In a floor scrubber an actuator presses the brush deck down through a coil spring. This part stands on the deck and takes the spring's force. A plunger runs through it, which also lifts the deck.

Measured from the deck's upper face and the plunger's axis:
- The deck offers two M6 bolt holes, 106 mm apart in the direction of travel.
- The spring's lower seat is a 32 mm washer on top of this part.
- The plunger, 10 mm in diameter, runs in a plain bush of 12 mm outside diameter, whose 1 mm flange lies underneath.
- The plunger's head, 16 mm across and 7 mm high, hangs under the flange and must be free to sink 50 mm, where it may meet the deck.
- Water nozzles leave 50 mm free on either side.
- Forces: 215 N down from the spring, 170 N up when the deck is lifted.
- Constant spray with detergent.
- 1,200 a year.

The plunger's head sets the height: 50 mm of travel, 7 mm of head, 1 mm of flange and 3 mm of sheet make 61 mm over the deck. The head then meets the deck exactly at the end of its travel, and no further stop is needed.

A hat section gives this from one strip, 40 mm wide, with four bends and two feet for the bolts. The legs stand 66 mm apart, clear of the 32 mm spring seat and the plunger's head.

Detergent would get under a coating at the bolts and the bush, so I use bare stainless 304, laser cut and bent at 4 mm inside radius.

The top is weakest at the bush's hole, where 28 mm of width remain: 28 × 3²/6 = 42 mm³. Even as a loose beam, 215 × 66/4 = 3,550 N mm gives 84 MPa.

The 12 mm hole is reamed, since the bush is pressed in. The bolt holes are 6.6 mm.

CAD program (build123d, mm):

```python
"""Spring bridge. z counts from the floor and the deck is drawn raised, so its upper face lies at z = 126; the plunger's axis is x = y = 0, and y runs along the direction of travel."""

import math
from build123d import *

CUT = Mode.SUBTRACT
DECK_Z = (122, 126)
BRIDGE_SCREW_Y = 53
DECK_FLOAT = 50
BRIDGE_TOP = DECK_Z[1] + DECK_FLOAT + 11


def spot(axis, u, v, at):
    """A point of a sketch across an axis: across "x" it is drawn in (y, z), across "y" in (x, z), across "z" in (x, y)."""
    return Vector(*{"x": (at, u, v), "y": (u, at, v), "z": (u, v, at)}[axis])


def mirrored(half):
    """A whole outline from the corners of its right half."""
    return (*half, *((-c[0], *c[1:]) for c in half[::-1] if c[0]))


def runs(corners, inset=0):
    """The straights (two points) and arcs (five points) of an outline of corners (u, v, radius), set in by inset."""
    points = [Vector(c[0], c[1]) for c in corners]
    turn = math.copysign(1, sum(a.cross(b).Z for a, b in zip(points, points[1:] + points[:1])))
    bends = []
    for k, corner in enumerate(corners):
        a, b = (points[k] - points[k - 1]).normalized(), (points[(k + 1) % len(points)] - points[k]).normalized()
        angle = math.atan2(a.cross(b).Z, a.dot(b))
        tip = points[k] + Vector(-a.Y - b.Y, a.X + b.X) * (turn * inset / (1 + a.dot(b)))
        r = corner[2] if len(corner) > 2 else 0
        if not r:
            bends.append([tip])
            continue
        r = max(r - inset * turn * math.copysign(1, angle), min(r, 2))
        start = tip - a * (r * math.tan(abs(angle) / 2))
        centre = start + Vector(-a.Y, a.X) * math.copysign(r, angle)
        bends.append([centre + (start - centre).rotate(Axis.Z, math.degrees(angle) * i / 4) for i in range(5)])
    found = []
    for k, bend in enumerate(bends):
        found += [bend] if len(bend) > 1 else []
        straight = [bend[-1], bends[(k + 1) % len(bends)][0]]
        found += [straight] if (straight[1] - straight[0]).length > 1e-6 else []
    return found


def outline(axis, at, corners, inset=0):
    place = lambda p: spot(axis, p.X, p.Y, at)
    return Wire([Edge.make_line(*map(place, run)) if len(run) == 2 else Edge.make_three_point_arc(*map(place, run[::2])) for run in runs(corners, inset)])


def prism(axis, span, corners, mode=Mode.ADD, inset=0, draft=0):
    """Extrudes an outline of corners from span[0] to span[1]; with draft it narrows on the way."""
    if draft:
        far = inset + abs(span[1] - span[0]) * math.tan(math.radians(draft))
        add(Solid.make_loft([outline(axis, span[0], corners, inset), outline(axis, span[1], corners, far)], ruled=True), mode=mode)
    else:
        extrude(Face(outline(axis, span[0], corners, inset)), amount=abs(span[1] - span[0]), dir=spot(axis, 0, 0, span[1] - span[0]).normalized(), mode=mode)


def pins(axis, span, d, points=((0, 0),), mode=Mode.ADD, draft=0):
    """Round pins of diameter d at span[0]; with draft they narrow toward span[1]."""
    length, way = abs(span[1] - span[0]), spot(axis, 0, 0, span[1] - span[0]).normalized()
    with Locations(*(Plane(spot(axis, u, v, span[0]), z_dir=way) for u, v in points)):
        if draft:
            Cone(d / 2, d / 2 - length * math.tan(math.radians(draft)), length, align=(Align.CENTER, Align.CENTER, Align.MIN), mode=mode)
        else:
            Cylinder(d / 2, length, align=(Align.CENTER, Align.CENTER, Align.MIN), mode=mode)


def holes(axis, span, d, points=((0, 0),), draft=0):
    pins(axis, span, d, points, CUT, draft)


def folded(axis, span, path, t, r=None, mode=Mode.ADD):
    """Sheet t thick along a centre line of corners (u, v), bent at the inside radius r, and extruded over span."""
    points, r = [Vector(*p) for p in path], r or t
    ways = [(b - a).normalized() for a, b in zip(points, points[1:])]
    def face(side):
        for point, a, b in zip(points, ways[:1] + ways, ways + ways[-1:]):
            corner, turn = point + Vector(-a.Y - b.Y, a.X + b.X) * (side * t / 2 / (1 + a.dot(b))), a.cross(b).Z
            yield corner.X, corner.Y, 0 if abs(turn) < 1e-9 else r if turn * side > 0 else r + t
    prism(axis, span, (*face(1), *list(face(-1))[::-1]), mode)


def grid(us, vs):
    return tuple((u, v) for u in us for v in vs)


foot, top = DECK_Z[1] + 1.5, BRIDGE_TOP - 1.5
with BuildPart() as bridge:
    folded("x", (-20, 20), mirrored(((BRIDGE_SCREW_Y + 10, foot), (BRIDGE_SCREW_Y - 20, foot), (BRIDGE_SCREW_Y - 20, top))), 3, 4)
    holes("z", (top - 2, top + 2), 12)
    holes("z", (foot - 2, foot + 2), 6.6, grid((0,), (-BRIDGE_SCREW_Y, BRIDGE_SCREW_Y)))

result = bridge.part
```
